When a robot's weeding module is on the bench, a fitter lifts its lid together with the equipment that hangs from it, 16 kg in all. Design the handle. On the robot it stays on the lid, under the frame.

Origin: the lid's centre, on its top face.
- Fixing: M5 threads in two pillars under the lid, at (210, 0) and (0, −210) mm.
- A hanger rail covers x = 202 to 242 and y = ±90, 15 mm above the lid.
- A beam covers y = ±40, 30 mm above the lid.
- Lifting load 160 N at mid-handle; fingers must pass under it.
- Outdoors, bare hands.

45 a year.

The two pillars are 297 mm apart on a diagonal, and the handle bridges them. A strap of 5052 aluminium, 25 × 3 mm, is folded into a flat arch with a foot at each end, each held by one M5 screw through a 5.5 mm hole.

The feet are 3 mm thick, so the one at x = 210 slips under the rail with its screw head. The strap rises only about 32 mm inboard of the screws, where it is past the rail's edge. Its top is 27 mm high, 3 mm under the beam, which leaves 24 mm for fingers.

Strength is the weak point. With the feet held flat, 160 N × 297 mm / 8 = 5.9 N m, or 158 MPa on 37.5 mm³, against a yield of about 190. If the feet give, the stress can double and the strap bends, so prove it with a test load before use. The handle also sits 148 mm off the lid's centre, so the other hand must keep the lid level.

Ends are rounded to 10 mm, edges broken, and the part anodised.

The model, in build123d:

```python
"""Lid handle. A flat strap along x that stands clear of the lid on its two folded ends; the lid and all that hangs from it are lifted by it.

The origin lies midway between the two screws, on the lid's top face: at (105, -105) from the lid's centre, with x turned 45 degrees, toward the pillar at (210, 0).
"""

import math
from build123d import *

CLEAR = {3: 3.4, 4: 4.5, 5: 5.5, 6: 6.6, 8: 9, 10: 11, 16: 17}
THIN, THIN_BEND = 3, 3
HANDLE_W, HANDLE_H, HANDLE_FOOT, PILLAR_R = 25, 27, 32, 210  # the handle's feet reach to two of the pillars under the lid, on the lid's axes
SIDES, THROUGH = (-1, 1), 1000


def holes(spots, d, depth=THROUGH, plane=Plane.XY):
    with Locations(plane), Locations(*spots):
        Hole(d / 2, depth)


def outline(points, plane=Plane.XY, radius=0):
    """A closed outline; a third number in a point rounds that corner."""
    with BuildSketch(plane) as sketch:
        with BuildLine():
            Polyline([p[:2] for p in points], close=True)
        make_face()
        for x, y, r in ((*p, radius)[:3] for p in points):
            if r:
                fillet(sketch.vertices().sort_by_distance((x, y, 0))[0], r)
    return sketch.sketch


def folded(path, thickness, radius, plane):
    """The section of a folded sheet: one face runs along the path, and the metal lies to its left."""
    ways = [(Vector(b) - Vector(a)).normalized() for a, b in zip(path, path[1:])]
    near, far = [], []
    for point, a, b in zip(path, ways[:1] + ways, ways + ways[-1:]):
        bend = a.cross(b).Z
        inner = Vector(point) + Vector(-a.Y - b.Y, a.X + b.X) * (thickness / (1 + a.dot(b)))
        radii = (0, 0) if abs(bend) < 1e-6 else (radius + thickness, radius)[::1 if bend > 0 else -1]
        near.append((*point, radii[0]))
        far.append((inner.X, inner.Y, radii[1]))
    return outline(near + far[::-1], plane)


HANDLE_HALF = PILLAR_R / math.sqrt(2)

riser, end, top = HANDLE_HALF - HANDLE_FOOT - THIN, HANDLE_HALF + HANDLE_W / 2, HANDLE_H - THIN
with BuildPart() as handle:
    extrude(folded([(-end, 0), (-riser, 0), (-riser, top), (riser, top), (riser, 0), (end, 0)], THIN, THIN_BEND, Plane.XZ), HANDLE_W / 2, both=True)
    tips = handle.edges().filter_by(Axis.Z).group_by(Axis.X)
    fillet(tips[0] + tips[-1], 10)
    holes([(side * HANDLE_HALF, 0) for side in SIDES], CLEAR[5])

result = handle.part
```
